- The moving plate of a pick head. The drive has no brake, so every gram counts.
- Datum: tool axis x = y = 0 (y rearward), fingertips z = 0.
- Guide block behind: face y = 15, M3 threads 3 mm deep at x = ±7.5, z = 56 and 66.
- Drive nut: side face x = 15, threads at y = 35.3 and 43.3, z = 52. It pushes with up to 26 N on its axis at x = 0.
- Gripper body in front: 30 mm wide, rear face y = 9, z = 27 to 49.
- Solenoid: 25 mm in diameter on the tool axis, z = 49 to 95; its plunger rises to 98.
- A circuit board, 35.5 x 22 mm, lies above the plunger.
- An M4 x 0.5 home sensor points rearward at x = 11.5, z = 30.
- A narrow flat cable is clamped at the rear, x = -14.5, z = 80. The clamp's M3 screw stands beside it, at x = -9.
- A cover leaves room from x = -18.5 to 19.5 and seats on the underside at z = 14.5.
- Tool load 10 N down; 60 a year.

The solenoid almost touches the guide block, so the plate between them must be thin just there and firm elsewhere. It is milled from one block of 6061 and anodised.

- The plate is 6 mm thick. Behind the solenoid a relief leaves 2.5 mm, enough for countersunk M3 x 5 screws that enter the block by 2.5 mm.
- The solenoid's rear would still touch at x = 0. A 6 mm slot there, open at the top, clears it and leaves two prongs.
- The prongs end at z = 100, so the board they carry stays above the plunger.
- A cheek, 4 x 14 mm, reaches back along the nut's side. 26 N at 24 mm bends it to 26 x 24.3 / 131 = 5 MPa, and its 17 mm offset from the nut's axis adds a twist of about 7 MPa. Both are low.
- A 2 mm pad at the rear takes the cable's clamp.
- Threads in underside and right edge hold the cover, and two M3 threads in front hold the gripper.

The part in CadQuery (millimetres):

```python
"""Z slide. On the Z block, with a cheek that reaches back to the nut, a pad for the cable's clamp, and two prongs that carry the head board over the solenoid"""

import cadquery as cq

COLUMN_Y = 39
Z_LOOP_X = -14.5
Z_LOOP_SCREW = 5.5
SMALL_CLAMP_L = 7
SLIDE_CLAMP, SLIDE_PAD = (Z_LOOP_X + Z_LOOP_SCREW, 80), 2  # on a pad above the Z block
SCREW_Y = COLUMN_Y + 0.3
NUT_Z = 47
NUT_H = 10
NUT_SCREWS = (-4, 4)
Z_BLOCK_Z = 61
Z_BLOCK_HOLES = [(x, Z_BLOCK_Z + z) for x in (-7.5, 7.5) for z in (-5, 5)]
SLIDE_Y, SLIDE_T, SLIDE_LEFT, SLIDE_TOP, CHEEK_X, CHEEK_END = 9, 6, -18, 100, (15, 19), SCREW_Y + 8.5
SOLENOID_D = 25
RELIEF_W, RELIEF_Z, RELIEF_GAP = 23, 45.5, 6  # the solenoid lies in the slide's front
Z_SWITCH = (11.5, 30)
BODY_BOLTS = [(x, 38.5) for x in (-10.5, 10.5)]
HOOD_WALL = 1.5
HOOD_MORE = 1
HOOD_BOTTOM = 12
HOOD_SCREWS = [(x, SLIDE_Y + SLIDE_T / 2) for x in (-12, 12)]
HOOD_SIDE_SCREW = (SLIDE_Y + SLIDE_T / 2, 43)  # in the slide's right edge
HEAD_BOARD_SCREWS = [(x, SLIDE_Y + SLIDE_T / 2) for x in (-14.75, 14.75)]
PITCH = {2.5: 0.45, 3: 0.5, 4: 0.7, 5: 0.8, 6: 1, 10: 1.5}
CLEARANCE = {2.5: 2.9, 3: 3.4, 4: 4.5, 5: 5.5}
SUNK_HEAD = {3: 6.72, 4: 8.96}


def block(x, y, z):
    return cq.Workplane("XY").box(x[1] - x[0], y[1] - y[0], z[1] - z[0], centered=False).translate((x[0], y[0], z[0]))


def tapped(part, face, spots, d, depth):
    """A blind thread, drilled four pitches deeper."""
    return (
        part.copyWorkplane(face)
        .pushPoints(spots)
        .hole(d, depth)
        .pushPoints(spots)
        .hole(round(d - PITCH[d], 2), depth + 4 * PITCH[d])
    )


CHEEK_SCREWS = [(SCREW_Y + y, NUT_Z + NUT_H / 2) for y in NUT_SCREWS]

back, low, right = SLIDE_Y + SLIDE_T, HOOD_BOTTOM + HOOD_WALL + HOOD_MORE, CHEEK_X[1]
(clamp_x, clamp_z), clamp = SLIDE_CLAMP, SMALL_CLAMP_L / 2

front = cq.Workplane("XZ", origin=(0, SLIDE_Y, 0))
relief_floor = cq.Workplane("XZ", origin=(0, SOLENOID_D / 2, 0))
right_side = cq.Workplane("YZ", origin=(right, 0, 0))
bottom = cq.Workplane("YX", origin=(0, 0, low))  # looks down; its coordinates are y, x
top = cq.Workplane("XY", origin=(0, 0, SLIDE_TOP))

relief = block((-RELIEF_W / 2, RELIEF_W / 2), (SLIDE_Y, SOLENOID_D / 2), (RELIEF_Z, SLIDE_TOP + 5)).edges("|Y").fillet(3.2)
gap = block((-RELIEF_GAP / 2, RELIEF_GAP / 2), (SLIDE_Y, back), (RELIEF_Z + 1, SLIDE_TOP + 5)).edges("|Y").fillet(2.7)

p = (
    cq.Workplane("XZ", origin=(0, back, 0))
    .polyline([(-16, low), (16, low), (right, low + 10), (right, SLIDE_TOP), (SLIDE_LEFT, SLIDE_TOP), (SLIDE_LEFT, low + 10)])
    .close()
    .extrude(SLIDE_T)
    .union(block(CHEEK_X, (back, CHEEK_END), (NUT_Z - 2, NUT_Z + NUT_H + 2)))
    .union(block((SLIDE_LEFT, clamp_x + clamp), (back, back + SLIDE_PAD), (clamp_z - clamp, clamp_z + clamp)))
    .cut(relief)
    .cut(gap)
)

p = p.copyWorkplane(front).pushPoints([SLIDE_CLAMP] + BODY_BOLTS).hole(3)
p = p.copyWorkplane(front).pushPoints([Z_SWITCH]).hole(4)
p = p.copyWorkplane(relief_floor).pushPoints(Z_BLOCK_HOLES).cskHole(CLEARANCE[3], SUNK_HEAD[3], 90, SLIDE_T)
p = p.copyWorkplane(right_side).pushPoints(CHEEK_SCREWS).cskHole(CLEARANCE[3], SUNK_HEAD[3], 90, right - CHEEK_X[0])

p = tapped(p, right_side, [HOOD_SIDE_SCREW], 3, 5)
p = tapped(p, bottom, [(y, x) for x, y in HOOD_SCREWS], 3, 7.5)
p = tapped(p, top, HEAD_BOARD_SCREWS, 3, 7.5)

result = p
```
